A spray robot's hull is an open-topped channel of 3 mm aluminium sheet with a lid on a sponge gasket. The channel's two long sides have inturned flanges, but its ends have none. This part completes the sealing rim at an end.

Datum: outside of the end wall y = 0, hull centre x = 0, rim's top z = 0.

- The end wall fills y = 0 to 3 and reaches z = 0.
- The side flanges are 3 mm thick, start at y = 3, and have their inner edges at x = ±126.
- The gasket covers y = 9 to 32 and needs a flat, unbroken face.
- Two M5 lid screws come from above at x = ±55, y = 20. Nobody can hold a nut once the lid is on.
- Load: the screws' clamping force. One end also holds a light front shell.
- Disinfectant drips on the rim; the inside must stay dry.
- 60 a year.

The gasket needs a continuous face, so the part has to become one with its neighbours. I cut it from the same 5052 aluminium in 3 mm and weld it to the end wall and both flanges. The seams are then dressed flush and the whole hull is coated.

It is a flat strip, 252 mm long to fill the gap between the flanges. It runs from y = 3 to 34, which leaves 2 mm of metal beyond the gasket's inner edge.

The two screws get M5 clinch nuts, pressed in from below before the lid goes on. Their 6.4 mm holes are drilled for a clean grip; the outline is laser-cut. The hole centres are 14 mm from the free edge, well clear for pressing. No fold is needed, as the welds on three sides support the strip.

The model, in OpenSCAD:

```openscad
// End flange. Welded in behind a bulkhead, from one flange of the hull to the other, and dressed flush: the deck's gasket lies on a closed rim.

$fn = 96;

SIDES = [-1, 1];
SHEET = 3;
HULL_HALF = 160;
HULL_FLANGE = 34;
DECK_END_SCREW_X = 55;
DECK_END_SCREW_IN = 20;
CLINCH_HOLE = 6.4;

module flange() {
    translate([0, 0, -SHEET])
        linear_extrude(SHEET)
            difference() {
                translate([-(HULL_HALF - HULL_FLANGE), SHEET])
                    square([2 * (HULL_HALF - HULL_FLANGE), HULL_FLANGE - SHEET]);
                for (s = SIDES)
                    translate([s * DECK_END_SCREW_X, DECK_END_SCREW_IN])
                        circle(d = CLINCH_HOLE);
            }
}

flange();
```
